- Carries solvent out of a sample cell at 207 bar and 200 °C; 200 a year.
- Datum: the cell cap's flat face, with the cap above. Its recess narrows from 8.5 to 5.5 mm in 1.5 mm, then runs straight to 3.2 mm deep. A PTFE O-ring, 3 mm bore and 1.4 mm cord, lies at its end.
- It must centre the cap, seal in the ring, and let go unaided when lowered.
- Below stands a tubular stem, 16 mm outside, with a 9 mm bore whose edge opens to 9.6 mm. Its end face is 10 mm below the datum.
- Up to 10.2 kN passes from stem to cap.
- The line is 1/16 inch tube in a 10-32 port with a 40° cone. The cone's 4.05 mm mouth is 14.4 mm below the datum, and the tube ends at 9.5 mm.
- The port's thread is in a separate sleeve with a 6.5 mm bore, from 12 to 14.5 mm below the datum. Our boring bars can't pass that thread.

Three faces do three jobs. A 45° cone centres the cap, a flat shoulder takes the force, and a small nipple seals.

The nipple is 3 mm across at the middle of the O-ring, which leaves 1.25 mm for a 1.4 mm cord, a squeeze of a tenth. It tapers by 20° a side. That is well above PTFE's angle of friction, so the ring pushes itself off.

The body is 14 mm across. The shoulder has about 88 mm² on the cap and 82 mm² on the stem, so 10.2 kN gives at most 125 MPa. Turned 316 stainless bears this and the solvents.

The cone and the tube's pilot are bored from the open lower end, before the sleeve closes it. A 6.48 mm spigot centres the sleeve, which is then welded on. The passage above is 1.2 mm, to hold little solvent. A short 8.94 mm tail guides the piece into its stem.

The part in CadQuery (millimetres):

```python
"""Lower nozzle."""

import math
import cadquery as cq

LEAD = 0.5  # lead-in of bores and shaft ends


def slope(angle):
    return math.tan(math.radians(angle))


STEM_D = 14
NOZZLE_H = 10
NOZZLE_BORE = 1.2
TAIL_D = 9
TAIL_L = 12
SLEEVE_L, SLEEVE_SEAT = 10, 6.5  # no boring bar reaches the port's cone through its thread, so the thread is in a sleeve that is welded on
TAIL_END = -NOZZLE_H - TAIL_L
LINE_D = 1.6
FERRULE_CORE = 4.05
FERRULE_CONE = 40
FERRULE_DEPTHS, FERRULE_NOSE = (7.6, 12.5), 2  # of its cone's mouth and of its pilot, and the cone's small end
SEAT_D = 5.5
SEAT_DEEP = 3.2
NOZZLE_CONE = 1.45
NOZZLE_RING = (3, 1.4)  # bore and cord of the O-ring
NIPPLE_L, NIPPLE_TAPER = 3, 20  # a side, four times PTFE's angle of friction, so that the ring pushes itself off the nipple


def turned(profile):
    """Revolves a section of (radius, z) corners about z."""
    return cq.Workplane("XZ").polyline(profile).close().revolve(360, (0, 0), (0, 1))


def ferrule_seat(d):
    """How deep the cone of a 10-32 port has this diameter."""
    return FERRULE_DEPTHS[0] + (FERRULE_CORE - d) / 2 / slope(FERRULE_CONE / 2)


def nozzle(d):
    """Its shoulder, z = 0, bears on the cap; the cone centres it, and the tapered nipple seals and lets go by itself. The tail has the cone and the pilot of the line's 10-32 port."""
    h, cone, tail, spigot, pilot = NOZZLE_H, NOZZLE_CONE, TAIL_D / 2 - 0.03, SLEEVE_SEAT / 2 - 0.01, LINE_D + 0.05
    (mouth, deep), nose, seam = FERRULE_DEPTHS, ferrule_seat(FERRULE_NOSE), TAIL_END + SLEEVE_L
    nipple = [(NOZZLE_RING[0] / 2 + (SEAT_DEEP - NOZZLE_RING[1] / 2 - z) * slope(NIPPLE_TAPER), z) for z in (NIPPLE_L, cone)]
    port = [(2 * spigot, mouth + 0.3), (2 * spigot - 0.6, mouth), (FERRULE_CORE, mouth), (FERRULE_NOSE, nose), (pilot, nose), (pilot, deep), (NOZZLE_BORE, deep)]
    return turned([(NOZZLE_BORE / 2, NIPPLE_L), *nipple, (SEAT_D / 2, cone), (SEAT_D / 2 + cone, 0), (d / 2 - 0.2, 0), (d / 2, -0.2), (STEM_D / 2, -h), (tail, -h),
                   (tail, seam + LEAD), (tail - LEAD, seam), (spigot, seam), *[(across / 2, TAIL_END + depth) for across, depth in port]])


result = nozzle(STEM_D)
```
